- Upright wall across a stage light's barrel. It keeps cool intake air behind it from hot exhaust in front, and holds about 0.4 kg of parts.
- Datum: beam axis, x across and z up; depth from the wall's front face.
- Barrel inside: radius 98, but 92.4 above and below within 42 mm of the middle.
- Held at the level seam between two housing halves by M4 screws at x = ±91, 11 mm behind the front face; the lower half leaves 1 mm of depth there.
- In front: 80 mm fan, bore 76.4, 4.8 mm screws on a 71.5 mm square.
- M3 fixings: (±47.6, ±22.2) for pillars on both sides, the front ones standing on a heat sink; (-45.5, 57), (33, 48), (33, 66) for a circuit board; (±35, -62) for a junction box.
- Wires pass at (66, 36) in a grommet for a 12 mm hole.
- 20,000 a year.

A wall with many holes and six fixing points, two at the seam and four at the pillars, is a sheet part. The seam leaves 1 mm, so the sheet is 1 mm thick, in aluminium 5052-H32 for low weight, painted black.

The outline follows the barrel at radius 97 and steps in to 91.5 under the narrower stretches above and below. The gap there is about 1 mm.

Two ears, 11 mm wide, fold back at right angles on one common bend line with a 1 mm inside radius. The housing halves clamp them as they close, so the wall needs no screws of its own. Cutting them out leaves a 14 × 22 mm opening at each side, where some hot air leaks back.

The fan's opening matches its 76.4 mm bore. Its screws cut their thread in the fan, so they pass 5.2 mm clearance holes here. All M3 holes are 3.4 mm. One stroke pierces and blanks the flat part, and one fold finishes it.

The model, in CadQuery:

```python
"""Carrier. The baffle between intake and exhaust. Its two ears are clamped between the shells. Here y is up, and z runs back from the front face"""

import cadquery as cq

BAND_DEPTH = 5.5
JOIN_BOSSES = [(91, 134), (99, 221)]
M3_HOLE = 3.4
M4_HOLE = 4.5
SHEET = 1
STACK_PILLARS = [(x, z) for x in (-47.6, 47.6) for z in (-22.2, 22.2)]  # for the pillars on both sides
FAN_P = 71.5
FAN_BORE = 76.4
FAN_SCREWS = [(x * FAN_P / 2, z * FAN_P / 2) for x in (-1, 1) for z in (-1, 1)]
CARRIER_Y, CARRIER_R, CARRIER_STEP, CARRIER_BEND_R = 145, 97, 42, 1
EAR_W, EAR_L, EAR_R, EAR_RELIEF, EAR_ROOT = 11, 17, 2, 3, -CARRIER_BEND_R - SHEET
GROMMET_AT, GROMMET_D = (66, 36), 12
DRIVER_Z = 57
DRIVER_SCREWS = [(-45.5, 0), (33, -9), (33, 9)]  # from the circuit board's middle
DRIVER_MOUNTS = [(x, DRIVER_Z + z) for x, z in DRIVER_SCREWS]
BOX_W = 60
BOX_Z = -62
BOX_SCREWS = [(side * (BOX_W / 2 + 5), BOX_Z) for side in (-1, 1)]
CARRIER_HOLES = [([(0, 0)], FAN_BORE), (FAN_SCREWS, 5.2), (STACK_PILLARS + DRIVER_MOUNTS + BOX_SCREWS, M3_HOLE), ([GROMMET_AT], GROMMET_D)]
SIDES = (-1, 1)


def carrier_outline():
    """A disc that fills the barrel and steps under its bands, notched for the ears"""
    ear_x = JOIN_BOSSES[0][0]
    inner, outer = ear_x - EAR_W / 2, ear_x + EAR_W / 2
    notch = [(inner - EAR_RELIEF, EAR_ROOT - EAR_RELIEF), (inner, EAR_ROOT - EAR_RELIEF), (inner, EAR_ROOT), (outer + 1, EAR_ROOT), (outer + 1, EAR_L + EAR_RELIEF), (inner - EAR_RELIEF, EAR_L + EAR_RELIEF)]
    outline = (
        cq.Workplane("XY")
        .circle(CARRIER_R)
        .extrude(SHEET)
        .cut(cq.Workplane("XY").rect(2 * CARRIER_STEP, 3 * CARRIER_R).extrude(SHEET))
        .union(cq.Workplane("XY").circle(CARRIER_R - BAND_DEPTH).extrude(SHEET))
        .intersect(cq.Workplane("XY").rect(2 * outer, 3 * CARRIER_R).extrude(SHEET))
    )
    for side in SIDES:
        outline = outline.cut(cq.Workplane("XY").polyline([(side * x, y) for x, y in notch]).close().extrude(SHEET))
    return (
        outline.edges("|Z")
        .filter(lambda e: e.Center().y > EAR_ROOT + 1 or abs(e.Center().x) < ear_x and e.Center().y < EAR_ROOT - 1)
        .fillet(1.2)
    )


ear_x, ear_y = JOIN_BOSSES[0]
carrier = carrier_outline()
for places, d in CARRIER_HOLES:
    carrier = carrier.pushPoints(places).circle(d / 2).cutBlind(SHEET)

for side in SIDES:
    bend = (
        cq.Workplane("XZ", origin=(side * ear_x, EAR_ROOT, 0))
        .rect(EAR_W, SHEET, centered=(True, False))
        .revolve(90, (0, -EAR_ROOT), (1, -EAR_ROOT))
    )
    ear = (
        cq.Workplane("XZ", origin=(side * ear_x, 0, 0))
        .moveTo(0, -EAR_ROOT)
        .rect(EAR_W, EAR_L + EAR_ROOT, centered=(True, False))
        .extrude(SHEET)
        .edges("|Y and >Z")
        .fillet(EAR_R)
        .moveTo(0, CARRIER_Y - ear_y)
        .circle(M4_HOLE / 2)
        .cutBlind(SHEET)
    )
    carrier = carrier.union(bend).union(ear)

result = carrier
```
